This tube is the long member of the rear left arm on a spraying drone. It carries a rotor at its outer end and the motor's wires inside.

Distances run outward from the joint face at the arm's root.

- Root end: a fitting's flange ends at 6 mm. Its 35.8 mm spigot, bonded inside the tube, reaches 72 mm. Two M4 screws enter it at 65 mm, one 8.5° from the crown toward the nose, the other opposite.
- A locking sleeve with a 38.2 mm bore slides along the outside.
- Outer end: a 46 mm long clamp for 38 mm, centred at 557 mm, with a 4 mm dowel from below. The tube must end by 600 mm.
- On the crown: a 12 mm opening at 500 mm, under a cover held by 2.9 mm tapping screws at 479 and 520 mm.
- Load: 136 N upward at 645 mm.
- Wet, with chemical mist. 10,000 a year.

Clamp and sleeve set the outside at 38 mm and the bonded spigot sets the bore at 36, so the wall is 1 mm. What remains is to find a material that can carry the load at that wall.

The critical place is the pair of 4.2 mm screw holes at 65 mm, because they lie almost at the top and bottom, where bending is greatest. The moment there is 136 x 0.58 = 79 N m. With the holes taken out, the section gives 79,000 / 900 = 88 MPa, and up to three times that at a hole's edge, 264 MPa, if the spigot gives no help. That would use up 6061-T6. 7075-T6 yields at about 500 MPa.

The tube is sawn to 589 mm, from 6 to 595 mm, and drilled in a jig, since the angle of the screw holes sets the arm's fold. The dowel's hole is 4.2 mm and the tapping screws' are 2.3 mm. Anodising protects it from the spray.

The part in CadQuery (millimetres):

```python
"""Rear left tube."""

import cadquery as cq

REAR_ARM = 645  # hinge butt to motor
REAR_ROLL = 81.5  # the way an arm folds, from straight down
TUBE_D, TUBE_WALL = 38, 1
FLANGE_T = 6
KNUCKLE_SCREW_X = 65
DOWEL_HOLE = 4.2
TUBE_END, POD_CLAMP_X = -50, -88
LEAD_COVER_SCREWS = (-166, -125)
HATCH_X = -145
HATCH_D = 12


def tube_holes(length, roll):
    """(x from the butt, turn from the top, diameter) of the holes in an arm tube."""
    return [
        (KNUCKLE_SCREW_X, roll + 90, 4.2),
        (KNUCKLE_SCREW_X, roll - 90, 4.2),
        (length + POD_CLAMP_X, 180, DOWEL_HOLE),
        (length + HATCH_X, 0, HATCH_D),
        *((length + x, 0, 2.3) for x in LEAD_COVER_SCREWS),
    ]


length = REAR_ARM
tube = (
    cq.Workplane("YZ", origin=(FLANGE_T, 0, 0))
    .circle(TUBE_D / 2)
    .circle(TUBE_D / 2 - TUBE_WALL)
    .extrude(length + TUBE_END - FLANGE_T)
)
for x, turn, d in tube_holes(length, -REAR_ROLL):
    drill = cq.Workplane("XY", origin=(x, 0, 0)).circle(d / 2).extrude(TUBE_D)
    tube = tube.cut(drill.rotate((0, 0, 0), (1, 0, 0), turn))

result = tube
```
